The floating top of an isolation platform needs a stiff core that spreads an instrument's weight over four air springs. Datum: centre of the underside, mm.
- Pistons, 44 mm across, at (±130, ±180). Each has a 12 mm spigot, 5.5 mm high, that locates the top; the top must lift off freely.
- Four screws at (±176, ±226) hang from it: M5 studs 5.8 mm long, 8 mm shoulders.
- Plastic sensing pads slide on the underside at (±70, -226) and (0, 226), with under 10 N.
- A rubber sheet and a cover are glued on above, so nothing may stand out there. The cover is 398 x 498 mm inside.
- Load: 100 kg, at worst all in the middle. Sag under 1 mm.
- Indoors, 5 to 40 °C.
- 300 a year.

Stiffness decides, so I take steel: 6 mm S235 plate, laser cut, drilled, tapped and zinc plated. Treated as a beam of the plate's full width over the 360 mm between pistons, 981 N in the middle makes it sag 981 x 360³ / (48 x 205,000 x 7,092) = 0.66 mm, at 37 MPa. Crosswise bending over 260 mm adds 0.20 mm, so the 1 mm is kept with little to spare. Half the thickness would sag eight times as far.

Six millimetres also hides the 5.5 mm spigots and the 5.8 mm studs, so the upper face stays clear for the glued sheet.

The plate measures 394 x 494 mm, which leaves 2 mm all round inside the cover.

The spigot holes are 12.5 mm, a quarter of a millimetre free on each side, and countersunk to 14 mm below so that they find the spigots when the top is lowered. The four M5 threads go right through.

No other holes are made, and the underside stays flat where the sensing pads slide.

The part in OpenSCAD (millimetres):

```openscad
// Load plate. It lies on the pistons, located by their spigots. With the hold-down screws out, the whole top lifts off.

$fn = 96;

BASE_W = 398;
BASE_D = 498;
FLANGE = 15;
PLATE_T = 6;
PLATE = [394, 494, 3];  // width, depth, corner radius
SPRING_X = 130;
SPRING_Y = 180;
SPIGOT_HOLE = 12.5;
SPIGOT_SINK = 14;
SIDE_PLAY = 3;
HOLD_D = 8;
HOLD_PLAY = SIDE_PLAY + 1;
HOLD_INSET = FLANGE + HOLD_PLAY + HOLD_D / 2;
CORNERS = [[1, 1], [-1, 1], [-1, -1], [1, -1]];
SPRINGS = [for (c = CORNERS) [c.x * SPRING_X, c.y * SPRING_Y]];
HOLD_DOWNS = [for (c = CORNERS) [c.x * (BASE_W / 2 - HOLD_INSET), c.y * (BASE_D / 2 - HOLD_INSET)]];
eps = 0.01;

module slab(size, t) {
    linear_extrude(t)
        offset(r = size[2])
            square([size[0] - 2 * size[2], size[1] - 2 * size[2]], center = true);
}

module hole(d) {
    translate([0, 0, -eps])
        cylinder(h = PLATE_T + 2 * eps, d = d);
}

// Through hole with a 90 degree countersink in the underside
module spigot_hole() {
    hole(SPIGOT_HOLE);
    translate([0, 0, -eps])
        cylinder(h = (SPIGOT_SINK - SPIGOT_HOLE) / 2 + 2 * eps,
                 r1 = SPIGOT_SINK / 2 + eps, r2 = SPIGOT_HOLE / 2 - eps);
}

difference() {
    slab(PLATE, PLATE_T);
    for (s = SPRINGS) translate(s) spigot_hole();
    for (h = HOLD_DOWNS) translate(h) hole(5);
}
```
